Behind the moving head of a desktop engraver, a cross member ties the gantry's two 10 mm side plates together at 210 mm apart and carries the control box, which weighs about half a kilogram. Each side plate offers three 5.5 mm holes in an upright row, 20 mm apart; measured from the middle hole, the head passes 16 mm in front, and the box lies against the rear 10 mm behind, held by four M5 screws 20 mm above and below and free to be set sideways. The head's two guide rods, screwed between the same plates 32 mm in front of the holes, hold them 210 mm apart too. A 30 N cut racks the frame with about 1,100 N mm at each end of the member, and 200 are wanted yearly.

A series 20 extrusion three cells high answers most of this as it comes. It is 20 x 60 mm, its screw ports are 20 mm apart like the holes in the side plates, and its slots hold the box's screws anywhere along its length. It is 6063, sawn to 210 mm and tapped.

The sawn ends set the distance between the side plates together with the guide rods, so they must be square, and the length must match the rods' 210 mm, or the screws will bend the plates. Each port is threaded M5, 14 mm deep; a 20 mm screw through the 10 mm plate uses 10 mm.

Standing the 60 mm side upright puts the outer screws 40 mm apart against racking: 1,100 / 40 is 28 N a screw, far below its clamping force. The 20 mm depth puts the front face 10 mm from the hole line, which leaves 6 mm to the passing head.

The model, in FreeCAD:

```python
"""Beam, about its middle: z runs along its length, x up the row of holes."""

import math
import FreeCAD as App
import Part
from FreeCAD import Vector

CORE = {3: 2.5, 4: 3.3, 5: 4.2, 6: 5, 8: 6.8}
CELL = 20
SLOT_OPEN, SLOT_LIP, SLOT_W, SLOT_DEEP = 6.2, 1.6, 11, 5.9
SLOT_STEP = (0.5, 0.4)  # along each lip: width, depth
PROFILE_WALL, PROFILE_R = 1.6, 1  # webs round the inner voids; radius of the outer corners
END_THREAD = 14  # in the screw ports
SPAN = 210  # between the uprights


def cell_centres(cells):
    return [CELL * (k - (cells - 1) / 2) for k in range(cells)]


def prism(points, length):
    """Polygon drawn in x and y, extruded along z about the middle."""
    corners = [Vector(x, y, -length / 2) for x, y in points]
    return Part.Face(Part.makePolygon(corners + corners[:1])).extrude(Vector(0, 0, length))


def profile(cells, m, length):
    """Series 20 profile with a screw port for thread m in each cell."""
    face, floor = CELL / 2, CELL / 2 - SLOT_DEEP
    web = round(PROFILE_WALL / math.sqrt(2), 2)
    mouth, step = SLOT_OPEN / 2 + SLOT_STEP[0], face - SLOT_STEP[1]
    slot = [
        (mouth, face),
        (mouth, step),
        (SLOT_OPEN / 2, step),
        (SLOT_OPEN / 2, face - SLOT_LIP),
        (SLOT_W / 2, face - SLOT_LIP),
        (SLOT_W / 2, SLOT_W / 2 + web),
        (floor - web, floor),
    ]
    neck = face - SLOT_W / 2 - PROFILE_WALL
    void = [(face - floor, floor - web), (neck, face - neck - web), (neck, face - PROFILE_WALL)]
    void += [(-x, y) for x, y in reversed(void)]

    block = Part.makeBox(cells * CELL, CELL, length, Vector(-cells * CELL / 2, -CELL / 2, -length / 2))
    corners = [e for e in block.Edges if e.BoundBox.ZLength > length / 2]
    block = block.makeFillet(PROFILE_R, corners)

    centres = cell_centres(cells)
    mouths = [(x, a) for x in centres for a in (0, 180)] + [(centres[0], 90), (centres[-1], -90)]
    slot_prism = prism([(-x, y) for x, y in slot] + slot[::-1], length)
    void_prism = prism(void + [(-x, -y) for x, y in void], length)
    cuts = [slot_prism.rotated(Vector(0, 0, 0), Vector(0, 0, 1), a).translated(Vector(x, 0, 0)) for x, a in mouths]
    cuts += [void_prism.translated(Vector(x, 0, 0)) for x in cell_centres(cells - 1)]
    cuts += [Part.makeCylinder(CORE[m] / 2, length, Vector(x, 0, -length / 2)) for x in centres]
    return block.cut(cuts)


cells = 3
length = SPAN
m = 5
tap = True

bar = profile(cells, m, length)
if tap:
    bar = bar.cut([
        Part.makeCylinder(m / 2, END_THREAD, Vector(x, 0, z))
        for x in cell_centres(cells)
        for z in (length / 2 - END_THREAD, -length / 2)
    ])

result = bar
Part.show(result)
```
